- Function: holds the inner bearing of a gearbox's output shaft in the middle of the housing, where there is no wall.
- Datum: shaft axis and the plane of two housing lugs that it lies against; "ahead" means toward the motor.
- Lugs: 48 wide, beyond x = ±77, inside a round seat of 204. M8 threads at (±87, ±14), 8 mm pins at (±87, 0).
- Bearing: 85 x 19, its rear face in the datum plane, with a 1 mm shim ahead of it and 0.2 end play.
- Load: 7.7 kN radially in any direction, 1.7 kN thrust toward the motor.
- Keep clear: a 36 mm shaft passing at (42.3, −79.5); a gear hub 31 ahead and the input shaft's end 34 ahead.
- Oil mist and splash; 1,500 needed yearly.

A flat iron casting suits this: one pull from the sand, then the lug face, the bearing seat and the pin holes are machined from the same side, so the seat is true to the pins.

Two arms, 19 mm thick, reach to the lugs from a hub of 106 mm diameter. The hub is 27 mm deep, which keeps it 7 mm behind the input shaft's end. Its seat is 20.2 mm deep: 19 for the bearing, 1 for the shim and 0.2 of play. The 6.8 mm lip that remains takes the thrust.

Four M8 screws of class 8.8 clamp with about 17 kN each. Friction at 0.15 then holds 10 kN against the 7.7 kN radial load, so the pins only locate. The heads sit on 15 mm spot faces. The hub's edge stays 19 mm from the passing shaft.

CAD program (CadQuery, mm):

```python
"""Bridge."""

import cadquery as cq

BEARINGS = {6011: (55, 90, 18), 6308: (40, 90, 23), 6305: (25, 62, 17), "NJ305": (25, 62, 17), 6209: (45, 85, 19), 6309: (45, 100, 25)}
SHIM_T, END_PLAY = 1, 0.2  # each shaft's shim is picked to leave this play
DOWEL_SLIP = (8.03, 9, 7.8, 10)
EDGE_R = 3
DRAFT = 2
LUG_W = 48
BRIDGE_R, BRIDGE_T, BRIDGE_HUB_R, BRIDGE_HUB_T, BRIDGE_HOLE = 100, 19, 53, 27, 74
BRIDGE_X, BRIDGE_PITCH, BRIDGE_SEAT, BRIDGE_HOLES = 87, 28, 17, (9, 15)
BRIDGE_SEAT_DEPTH = BEARINGS[6209][2] + END_PLAY + SHIM_T
BRIDGE_SCREWS = [(x, y) for x in (BRIDGE_X, -BRIDGE_X) for y in (BRIDGE_PITCH / 2, -BRIDGE_PITCH / 2)]
BRIDGE_DOWELS = [(BRIDGE_X, 0), (-BRIDGE_X, 0)]
CHAMFER = 1


def bores(d, z0, z1, points):
    return cq.Workplane("XY", origin=(0, 0, z0)).pushPoints(points).circle(d / 2).extrude(z1 - z0)


def bridge_outside():
    half = [(0, 6 - BRIDGE_HUB_R), (BRIDGE_R, -LUG_W / 2), (BRIDGE_R, LUG_W / 2)]
    plan = (
        cq.Sketch()
        .polygon([*half, *[(-x, -y) for x, y in half], half[0]])
        .circle(BRIDGE_R - 0.5, mode="i")
        .clean()
        .vertices()
        .filter(lambda v: abs(v.X) > 1 and abs(v.Y) > 1)
        .fillet(6)
        .reset()
    )
    hub = cq.Workplane("XY").circle(BRIDGE_HUB_R).extrude(-BRIDGE_HUB_T, taper=DRAFT)
    return (
        cq.Workplane("XY")
        .placeSketch(plan)
        .extrude(-BRIDGE_T, taper=DRAFT)
        .union(hub)
        .faces("<Z")
        .edges()
        .fillet(EDGE_R)
    )


# Drafted hole, bearing seat and its lead-in chamfer
seat_r = BEARINGS[6209][1] / 2
hole_r = BRIDGE_HOLE / 2
centre_bore = (
    cq.Workplane("XZ")
    .polyline([
        (0, 0),
        (seat_r + CHAMFER, 0),
        (seat_r, -CHAMFER),
        (seat_r, -BRIDGE_SEAT_DEPTH),
        (hole_r - (BRIDGE_HUB_T - BRIDGE_SEAT_DEPTH) / BRIDGE_HUB_T, -BRIDGE_SEAT_DEPTH),
        (hole_r, -BRIDGE_HUB_T),
        (0, -BRIDGE_HUB_T),
    ])
    .close()
    .revolve(360, (0, 0), (0, 1))
)

dowel_d, dowel_depth, drill_d, drill_depth = DOWEL_SLIP

result = (
    bridge_outside()
    .cut(centre_bore)
    .cut(bores(BRIDGE_HOLES[0], -BRIDGE_T, 0, BRIDGE_SCREWS))
    .cut(bores(BRIDGE_HOLES[1], -BRIDGE_T, -BRIDGE_SEAT, BRIDGE_SCREWS))
    .cut(bores(dowel_d, -dowel_depth, 0, BRIDGE_DOWELS))
    .cut(bores(drill_d, -drill_depth, 0, BRIDGE_DOWELS))
)
```
